Motors are shipped with a bare ground shaft and a fitted key. A cover must save the tip and the key's outer end from knocks, and save packers' hands from the edges there.

- Shaft: 16 mm across (15.995), with 28 mm free from its tip to the motor's front boss.
- Key: 5 mm wide, standing 2 mm above the shaft, from 2.5 to 22.5 mm behind the tip.
- It has to stay on in the box, whichever way up, and come off by hand without a tool.
- It must not scratch the shaft, which carries a film of rust-preventing oil.
- One per motor, 12,000 a year; thrown away after use.

A soft sleeve that is slightly too small holds by its own stretch, so I mould it in TPE, which can't mark a ground shaft.

It is an open tube 16 mm long. It reaches 0.5 mm past the tip, covers the first 13 mm of the key, and leaves bare shaft behind it, where fingers can get hold of the sleeve's edge. The bore follows the shaft and is drawn out on one side over the key's two corners, so the wall lies on the key without being cut by it.

At the tip end the bore is 0.25 mm a side under the shaft. A taper of 0.6° eases this to about 0.08 mm at the other end, which goes on first. The same taper lets the sleeve leave its core. The wall is 1.15 mm as moulded, thick enough to cushion a knock and thin enough to stretch by hand.

The model, in CadQuery:

```python
"""Shaft sleeve. Its tip end lies at z = 0, 0.5 mm past the shaft's tip; z runs along the shaft toward the motor, and the key is on the +x side."""

import math
import cadquery as cq

SHAFT_D = 15.995
KEY_W = 5
KEY_DEPTH = 3
SLEEVE_L = 16
SLEEVE_WALL = 0.9
SLEEVE_GRIP = 0.25  # it is stretched over the shaft by this much a side


def polar(r, angle):
    return r * math.cos(math.radians(angle)), r * math.sin(math.radians(angle))


def lean(height, angle):
    return height * math.tan(math.radians(angle))


def sleeve_outline(grow, z):
    """Round the shaft, and drawn out to the key's corners."""
    r, x, y = SHAFT_D / 2 + grow, SHAFT_D / 2 - KEY_DEPTH + KEY_W - 0.5, KEY_W / 2 - 0.5
    small = 0.7 + grow
    angle = math.degrees(math.atan2(y, x) + math.acos((r - small) / math.hypot(x, y)))
    (ax, ay), (bx, by) = polar(r, angle), polar(small, angle)
    mx, my = polar(small, angle / 2)
    return (
        cq.Workplane("XY", origin=(0, 0, z))
        .moveTo(ax, ay)
        .threePointArc((-r, 0), (ax, -ay))
        .lineTo(x + bx, -y - by)
        .threePointArc((x + mx, -y - my), (x + small, -y))
        .lineTo(x + small, y)
        .threePointArc((x + mx, y + my), (x + bx, y + by))
        .close()
        .val()
    )


taper = lean(SLEEVE_L, 0.6)
outside = cq.Solid.makeLoft(
    [sleeve_outline(SLEEVE_WALL, 0), sleeve_outline(SLEEVE_WALL + taper, SLEEVE_L)], True
)
inside = cq.Solid.makeLoft(
    [sleeve_outline(-SLEEVE_GRIP, 0), sleeve_outline(taper - SLEEVE_GRIP, SLEEVE_L)], True
)

result = cq.Workplane(obj=outside).cut(cq.Workplane(obj=inside))
```
